A conveyor's drive chain runs from a gearmotor up into the rail above, inside a box that is open at the back. Fingers must be kept out, and a fitter must get at the chain. Datum: the middle of the box's top edge, where it meets the rail.
- The opening is 138 mm wide, and the box ends 96 mm below the datum.
- The rail's web continues upward in the same plane.
- M4 nuts sit 40 mm to each side: two in the rail, 12 mm up, and two in the box's lower lip, 87 mm down.
- The nearest shaft end is 15 mm inside that plane.
- The chain is oiled and moves slowly, at 56 rpm.
- Nothing limits the space behind.
- Required: 300 a year, in the machine's colour.

All four nuts lie in one plane and the shafts stay 15 mm behind it, so a flat plate is enough; a folded lid would add work for nothing.

It is 138 mm wide, as the opening. It runs from 20 mm above the box's top edge to the box's underside, 116 mm in all. This leaves 8 mm of metal above the centres of the upper screws and 9 mm below those of the lower ones, and it bridges the joint between box and rail.

I use DC01 of 1.5 mm, laser cut with 4 mm corners, tumbled and powder coated. The four holes are 4.5 mm for M4 screws. A fitter needs a screwdriver to open it, which keeps the chain out of casual reach.

The model, in OpenSCAD:

```openscad
// Chain cover. Closes the motor box from behind. Origin: level with the box's top

$fn = 96;

SHEET = 1.5;
CLEAR_4 = 4.5;
BOX_L = 142;
BOX_H = 96;
COVER_SCREWS = [for (s = [-1, 1], z = [12, 9 - BOX_H]) [s * 40, z]];  // from the box's top

module rectangle_rounded(l, h, r) {
    offset(r = r)
        square([l - 2 * r, h - 2 * r], center = true);
}

module cover() {
    translate([0, SHEET, 0])
        rotate([90, 0, 0])
            linear_extrude(SHEET)
                difference() {
                    translate([0, 10 - BOX_H / 2])
                        rectangle_rounded(BOX_L - 4, BOX_H + 20, 4);
                    for (p = COVER_SCREWS)
                        translate(p)
                            circle(d = CLEAR_4);
                }
}

cover();
```
